- Brings the current from the inner end of a transformer coil's copper foil to the star-point lead, in hot oil.
- Current: 722 A; 14.4 kA in a short circuit.
- Sizes run outward from the core tube's flat, on which the part lies, and up from the coil's upper end.
- Foil: 360 × 0.8 mm, wound over the part; its edges lie 5 and 365 mm below the coil's end.
- End ring: a slot 60 mm wide, 0 to 15 mm up.
- Steel clamp beam: reaches 45 mm out, from 55 to 155 mm up.
- The coil's other riser: 33 to 39 mm out, turns outward 19 to 25 mm up, then rises again from 85 mm out.
- Star lead: near face 61 mm out, from 82.5 to 137.5 mm up.
- 900 a year.

Current must leave a wide foil and then get round a steel beam.

- **Bar:** ETP copper, 50 × 6 mm. It carries 722 / 300 = 2.4 A/mm², close to the foil's 722 / 288 = 2.5. A width of 50 mm leaves 5 mm on each side in the ring's slot.
- **Straight leg:** it runs along the foil's whole 360 mm, so the current need not crowd toward one edge of the thin foil.
- **Step:** the bar turns outward 37 to 43 mm above the coil. That is 12 mm over the other riser's step and 12 mm under the beam.
- **Upper leg:** it passes the beam 10 mm out and ends 2.5 mm above the star lead, so the lead can be brazed over its full height.
- **Making:** two opposite bends in flat bar, with an inside radius of 6 mm, need no joint in the current's path.

The part in build123d (millimetres):

```python
"""Start riser. y = 0 is the coil's middle and z = 0 its upper end; outward is -y, and the core tube's flat lies at y = -105."""

from functools import cache
from build123d import *

COIL_STRAIGHT, COIL_H = 80, 370
LV_R = 76
LV_FOIL = (360, 0.8)
LV_CROSSOVER_H = (COIL_H + LV_FOIL[0]) / 2
RISER_W, RISER_T = 50, 6
COIL_FLAT = 5
RISER_TAIL = LV_CROSSOVER_H
START_RISER = (COIL_STRAIGHT / 2 + LV_R - COIL_FLAT - RISER_T, 43, 160, 140)  # y in the coil, height of the jog, y beyond it, height


def bent(points, t, *radii):
    """Section of a strip t thick that lies to the left of the points, bent at inside radius t or at the radii in turn."""
    path = [Vector(p) for p in points]
    lefts = [Vector(0, 0, 1).cross(b - a).normalized() for a, b in zip(path, path[1:])]
    mitres = [lefts[0], *((a + b) / (1 + a.dot(b)) for a, b in zip(lefts, lefts[1:])), lefts[-1]]
    back = [p + m * t for p, m in zip(path, mitres)]
    with BuildSketch() as section:
        Polygon(*path, *back[::-1], align=None)
        for k in range(1, len(path) - 1):
            outside, inside = (path[k], back[k]) if lefts[k - 1].cross(lefts[k]).Z > 0 else (back[k], path[k])
            r = radii[(k - 1) % len(radii)] if radii else t
            fillet(section.vertices().sort_by_distance(inside)[0], r)
            fillet(section.vertices().sort_by_distance(outside)[0], r + t)
    return section.sketch


def riser(y0, jog, y1, height):
    """Welded across the whole width of an end of the foil, wound in with it, and stepped out round the clamp beam."""
    with BuildPart() as part:
        extrude(Plane.YZ * bent([(-y0, -RISER_TAIL), (-y0, jog), (-y1, jog), (-y1, height)], RISER_T), RISER_W / 2, both=True)
    return part.part


@cache
def make_start_riser():
    return riser(*START_RISER)


result = make_start_riser()
```
